Half a turn of a gear motor must raise a balance's adjusting weight, and the next half turn lower it. This is the part between the motor and the hinged stainless plate that carries the weight. Datum is the motor shaft's axis.

- **Plate:** 71 mm wide, lying across the top. Raised, its flat underside is 8.25 mm above the axis; lowered, it must sink by 4 to 5 mm.
- **Frame:** uprights 72 mm apart inside; floor 9.25 mm below the axis.
- **Motor:** already mounted outside the right upright. Its 3 mm shaft, with a flat 2.5 mm over, ends 63.5 mm from the left upright.
- **Left upright:** 4.2 mm hole on the axis, for a bought shoulder screw, 4 x 8 mm with M3 thread.

The load is 14 N downward, and the motor has no brake: with the current off, the raised plate must stay up. It runs dry, a few turns a day, at 10 to 30 °C. Yearly quantity is 4,000.

A round bar turning off-centre is the simplest cam here, and it supports the plate over nearly its whole width. I use bright bar of brass C360, 12 mm across. It is faced at both ends, and brass runs dry on stainless steel without seizing.

The holes lie 2.25 mm off the bar's centre. That gives 6 + 2.25 = 8.25 mm at the top and a stroke of 4.5 mm, and leaves 1 mm to the frame's floor. Fully up, the load passes through the shaft's axis and makes almost no torque, so the gears' friction holds it. In between, the load's offset makes at most 14 x 2.25 = 32 N mm, friction aside.

The length is 63 mm because the motor is already in place: the cam drops in between shaft end and left upright, then slides right onto the shaft. The 3 mm bore is 7.5 mm deep, and the shaft enters it by 5.5 mm. An M3 set screw, through the thicker side, bears on the shaft's flat. An M3 thread in the left end takes the shoulder screw.

The model, in FreeCAD:

```python
"""Cam. An eccentric bar under the hinged plate, drawn with the plate raised: z is the motor shaft's axis, from the left end toward the motor, and +y is up. Its set screw bears on the flat of the N20 motor's 3 mm shaft; its far end runs on a shoulder screw."""

import FreeCAD as App
import Part
from FreeCAD import Vector

TAP_DRILL = {3: 2.5, 4: 3.3, 6: 5}
CAM_D = 12
CAM_L = 63
CAM_THROW = 2.25
CAM_BORE = 7.5
CAM_SCREW = 2.75
N20_SHAFT = 3  # shaft diameter


def tapped(d, depth):
    """A blind thread along -z, drilled 2 deeper."""
    r = TAP_DRILL[d] / 2
    down = Vector(0, 0, -1)
    thread = Part.makeCylinder(d / 2, depth, Vector(0, 0, 0), down)
    drill = Part.makeCylinder(r, depth + 2, Vector(0, 0, 0), down)
    tip = Part.makeCone(r, 0, 0.6 * r, Vector(0, 0, -depth - 2), down)
    return thread.multiFuse([drill, tip]).removeSplitter()


cam = Part.makeCylinder(CAM_D / 2, CAM_L, Vector(0, CAM_THROW, 0))
cam = cam.cut(Part.makeCylinder(N20_SHAFT / 2, CAM_BORE, Vector(0, 0, CAM_L - CAM_BORE)))
cam = cam.cut(tapped(3, 8).rotated(Vector(0, 0, 0), Vector(1, 0, 0), 180))
cam = cam.cut(Part.makeCylinder(1.5, CAM_D, Vector(0, 0, CAM_L - CAM_SCREW), Vector(0, 1, 0)))

result = cam
Part.show(result)
```
